One leg of a toy spider, for show only: it swings as the toy drives and carries no weight. It should look slim, with a knee about 40 mm out and a claw about 61 mm out that stays 1 mm or more off the ground.

Datum in mm: the upright pivot axis, z up from the ground.

- A knurled steel pin, 1.8 dia, is pressed through the leg and turns with it. Supports lie below z 19.9 and above z 23.6.
- Driving peg: 2.6 dia, top z 22.1, 9.5 inboard of the pivot. It moves 1.7 each way along the body, 4 times a second. The leg slides onto it from outside.
- Between them is a wall, 5.1 to 6.1 inboard, with a window 8.8 wide.
- At mid-stroke the leg points 48.5° forward of straight out.

Children grab it: aim for 10 N at the claw without a lasting bend. The right and other legs look alike, so it must be recognisable in assembly. 200,000 a year.

A leg that gets grabbed should bend rather than snap, so it is polypropylene, moulded in one piece and cored from below by three arches. The cored shin ends in a blunt rim.

The root is flat, z 19.9 to 23.4, which leaves 0.2 mm under the upper support. Its hub is 6.4 mm across with a 1.71 mm bore, so the pin is gripped by 0.09 mm.

The tail is a fork, 5.8 mm wide. Its slot is 2.8 mm on the 2.6 mm peg and opens to 4.8 mm at the mouth, to find the peg. A 1 mm roof ties the prongs. The swing is atan(1.7/9.5) = 10.1° each way, and the tail then still clears the 8.8 mm window.

One dot moulded under the tail, on one side of its middle, marks this leg.

The 10 N is missed. The slim thigh, about 4 mm thick at its inner end, should start to bend at about 5 N. That is the price of the look.

CAD program (CadQuery, mm):

```python
"""Left front leg. A leg along +x of its pivot. It carries no load in use; from 5 N on the claw its slim thigh bends, before the root, the supports or the driving peg."""

import math
import cadquery as cq

DRAFT = 1.0
PIVOT_X = 31.5
LEG_SET = (-48.5, -21.0, 2.0, 36.0)
HUB_D, HUB_Z0, HUB_Z1 = 6.4, 19.9, 23.4
NECK = [(0, 2.9), (3.6, 2.7), (6.5, 1.1)]  # the flat root runs out into the thigh: out from the pivot, half width
TAIL_W, TAIL_SLOT, TAIL_MOUTH, TAIL_PAST, TAIL_ROOF = 5.8, 2.8, 4.8, 1.6, 1.0  # forked tail
PIN_D = 1.8
PIN_GRIP = 0.09
COXA = [(1.6, 21.7, 0, 2.8, 4.6), (3.6, 21.7, 3, 3.2, 5.4), (6, 22.6, 18, 4.5, 5.5), (9.5, 24.2, 28, 5.2, 5.7), (12.5, 25.6, 42, 6.0, 6.2), (14, 26.2, 52, 7.4, 7.0)]
FEMUR = [(12.8, 25.8, 45, 3.8, 4.0), (15.5, 27.3, 40, 4.5, 4.7), (18, 28.8, 32, 5.2, 5.4), (21, 30.3, 26, 6.0, 6.2), (27.5, 32.9, 20, 6.3, 6.8), (35, 35.4, 15, 7.2, 7.8)]
KNEE_RING = [(33.6, 35.1, 12, 8.2, 8.5), (34.4, 35.3, 12, 9.3, 9.5), (35.8, 35.6, 12, 9.5, 9.7), (38.5, 36.1, 12, 7.6, 8.0)]
KNEE = [(38.9, 41.6, -76, 5.0, 4.6), (39.1, 41.0, -75, 8.4, 8.0), (39.5, 39.7, -74, 10.8, 10.6), (40.1, 37.9, -73, 12.2, 12.0), (40.7, 36.0, -72, 13.0, 12.6), (41.4, 34.1, -71, 12.8, 12.6), (42.3, 32.3, -70, 12.2, 12.2), (43.3, 30.4, -68, 10.6, 11.2)]
SHIN = [(43.8, 31.8, -68, 12.4, 12.4), (44.2, 30.9, -68, 13.9, 13.4), (44.9, 29.3, -68, 13.9, 13.6), (45.7, 27.6, -68, 13.4, 13.5), (46.6, 25.9, -69, 12.7, 13.2), (47.4, 24.1, -70, 11.8, 12.8), (48.4, 22.3, -71, 10.8, 12.0), (49.3, 20.7, -71, 9.6, 11.0)]
FOOT = [(49.5, 22.4, -73, 11.6, 12.4), (49.9, 21.4, -73, 13.2, 13.4), (50.4, 19.9, -73, 13.0, 13.4), (51.3, 18.0, -73, 11.6, 12.6), (52.3, 15.9, -73, 10.2, 11.4), (53.2, 13.9, -73, 8.9, 10.0), (54.1, 12.1, -73, 7.5, 8.5), (54.7, 10.7, -73, 6.4, 7.2)]
CLAW = [(54.1, 12.4, -73, 5.4, 6.2), (55.1, 9.6, -74, 5.8, 6.6), (56, 6.8, -72, 5.4, 5.9), (57.2, 4.5, -64, 4.5, 5.0), (59.1, 2.8, -52, 3.3, 4.0), (61.1, 2.0, -44, 1.7, 2.6)]
BRISTLE = 0.39
LEG_CORES = [[(7.6, 24.5, 1.2, 1.2), (10, 25.9, 1.5, 1.5), (12, 26.5, 1.5, 1.6)],
             [(16.6, 28.8, 0.9, 0.9), (21, 31.6, 1.1, 1.1), (27, 33.8, 1.2, 1.2), (32, 35.6, 1.4, 1.4)],
             [(35.2, 38.9, 3.2, 2.8), (38, 40.1, 3.6, 3.6), (40.5, 40.7, 4.2, 4.2), (43, 40.2, 6.4, 4.4), (45, 37.6, 8, 4.4), (46.5, 32.0, 3.8, 4.4), (49.4, 31.8, 8, 4.4),
              (51, 28.6, 10, 4.1), (52, 22.8, 4, 3.6), (54.4, 22.2, 5, 2.2), (55.6, 17.0, 5, 1.3), (56.8, 8.5, 3, 0.8)]]
LEG_RIM = [(35.2, 32.7), (36.8, 32.8), (40.3, 30.4), (40.7, 28.2), (46.3, 21.4), (46.7, 19.2), (51.6, 13.8), (54.3, 10.6), (55.1, 6.6), (56.8, 3.2)]
LINK_PITCH = 1.5
LINK_X0 = 19.0
LINK_PLACE = (2, 0, 1, 3)  # of the link that carries each leg's driving peg, counted from the inside
LINK_X = [LINK_X0 + LINK_PITCH * n for n in LINK_PLACE]


def sin(degrees):
    return math.sin(math.radians(degrees))


def cos(degrees):
    return math.cos(math.radians(degrees))


def arch(r, z, lean, half, rise, drop, draft=2):
    """A round-topped outline whose sides spread by the draft down to drop below its centre."""
    spread = math.tan(math.radians(draft))
    top = [(half * cos(a), rise * sin(a)) for a in range(0, 181, 30)]
    foot = half + drop * spread
    return (
        cq.Workplane(cq.Plane((r, 0, z), (0, 1, 0), (cos(lean), 0, -sin(lean))))
        .spline(top, tangents=[(-spread, 1), (-spread, -1)], parameters=[k * (half + rise) * math.pi / 12 for k in range(7)], scale=False)
        .lineTo(-foot, -drop)
        .lineTo(foot, -drop)
        .close()
        .val()
    )


def leg_ring(k, r, z, lean, thick, wide, bristle):
    """A section of a leg; bristles are staggered ripples, lower at the parting line, that fade out on the cored side."""
    count = 64 if bristle else 16
    points = []
    for a in ((i + 0.5) * 360 / count + 200 // (360 / count) * 360 / count for i in range(count)):
        ripple = bristle * max(0, min(1, 0.42 + 1.3 * abs(sin(a)), 1 + 2.2 * cos(a))) * (0.75 * cos(16 * a) * cos(62 * k + 100 * cos(3 * a)) + 0.35 * cos(11 * a) * sin(41 * k))
        points.append(((thick / 2 + ripple) * cos(a), (wide / 2 + ripple) * sin(a)))
    plane = cq.Plane((r, 0, z), (-sin(lean), 0, cos(lean)), (-cos(lean), 0, -sin(lean)))
    return cq.Workplane(plane).spline(points, periodic=True, parameters=list(range(count + 1)), makeWire=True).val()


def leg_segment(rows, bristle=0):
    if bristle:  # a further section between each two carries the ripples
        ends = [[2 * p - q for p, q in zip(rows[a], rows[b])] for a, b in ((0, 1), (-1, -2))]
        padded = [ends[0], *rows, ends[1]]
        middles = [[(9 * (b + c) - a - d) / 16 for a, b, c, d in zip(*padded[k:k + 4])] for k in range(len(rows) - 1)]
        rows = [*(row for two in zip(rows, middles) for row in two), rows[-1]]
    rings = [leg_ring(k, *row, bristle * min(1, 0.02 + 0.33 * min(k, len(rows) - 1 - k))) for k, row in enumerate(rows)]
    return cq.Workplane(obj=cq.Solid.makeLoft(rings))


def leg_core(rows):
    """The steel that cores a leg out from below."""
    leans = [DRAFT, *[0] * (len(rows) - 2), -DRAFT]
    arches = [arch(r, roof - rise, lean, half, rise, roof - rise + 15, 0.7) for (r, roof, rise, half), lean in zip(rows, leans)]
    return cq.Workplane(obj=cq.Solid.makeLoft(arches, True))


def leg_cores():
    """The arches, and the shoulder of that steel, which forms the rim."""
    side = [*LEG_RIM, (LEG_RIM[-1][0] + 0.3, -15), (LEG_RIM[0][0] - 0.8, -15)]
    shoulder = cq.Workplane("XZ", origin=(0, 8, 0)).polyline(side).close().extrude(16)
    return [*(leg_core(rows) for rows in LEG_CORES), shoulder]


def leg_skin():
    skin = leg_segment(COXA)
    for rows, bristle in ((FEMUR, 0), (KNEE_RING, 0), (KNEE, BRISTLE), (SHIN, BRISTLE), (FOOT, BRISTLE), (CLAW, 0)):
        skin = skin.union(leg_segment(rows, bristle), clean=False)
    return skin


def leg_limb():
    limb = leg_skin()
    for core in leg_cores():
        limb = limb.cut(core, clean=False)
    return limb


def tail_turn(number, side, z):
    """A workplane at height z with its x along the tail."""
    turn = 180 - side * LEG_SET[number]
    return cq.Workplane(cq.Plane((0, 0, z), (cos(turn), sin(turn), 0), (0, 0, 1)))


def tail_hollows(number, side):
    """Under a tail: the fork, whose mouth finds the driving peg anywhere in its stroke, and dots that tell the leg's number and side."""
    lever, slot = PIVOT_X - LINK_X[number], TAIL_SLOT / 2
    half = [(lever - 1.7, 0.5), (lever - 1.3, slot - 0.3), (lever - 0.6, slot), (lever + 0.4, slot), (lever + TAIL_PAST, TAIL_MOUTH / 2), (lever + TAIL_PAST + 0.3, TAIL_MOUTH / 2)]
    return (
        tail_turn(number, side, HUB_Z0 - 1)
        .polyline([(x, -y) for x, y in half] + half[::-1])
        .close()
        .extrude(HUB_Z1 - TAIL_ROOF - HUB_Z0 + 1)
        .pushPoints([(2.4 + 1.1 * k, side * 1.2) for k in range(number + 1)])
        .circle(0.7 / 2)
        .extrude(1.25)
    )


def leg_root(number, side):
    """The hub with its flat neck, and the tail with its two rails, turned by the leg's set angle. A roof ties the fork's prongs."""
    lever = PIVOT_X - LINK_X[number]
    height = HUB_Z1 - HUB_Z0
    hub = cq.Workplane(obj=cq.Solid.makeCone(HUB_D / 2, (HUB_D - 0.08) / 2, height, cq.Vector(0, 0, HUB_Z0), cq.Vector(0, 0, 1)))
    neck = (
        cq.Workplane("XY", origin=(0, 0, HUB_Z0))
        .polyline([(x, -y) for x, y in NECK] + NECK[::-1])
        .close()
        .extrude(height, taper=0.7)
    )
    tail = (
        tail_turn(number, side, HUB_Z0)
        .moveTo((lever + TAIL_PAST) / 2, 0)
        .rect(lever + TAIL_PAST, TAIL_W)
        .extrude(height, taper=0.7)
    )
    x0, x1 = HUB_D / 2 - 0.6, lever - 2
    groove = (
        tail_turn(number, side, HUB_Z1 - 0.4)
        .moveTo((x0 + x1) / 2, 0)
        .rect(x1 - x0, TAIL_W - 2.4)
        .extrude(0.4)
    )
    bore_d = PIN_D - PIN_GRIP
    return (
        hub.union(neck)
        .union(tail)
        .cut(groove)
        .cut(tail_hollows(number, side))
        .copyWorkplane(cq.Workplane("XY", origin=(0, 0, HUB_Z1)))
        .pushPoints([(0, 0)])
        .cskHole(bore_d, bore_d + 0.6, 90)
    )


number = 0
side = 1

result = leg_limb().union(leg_root(number, side), clean=False)
```
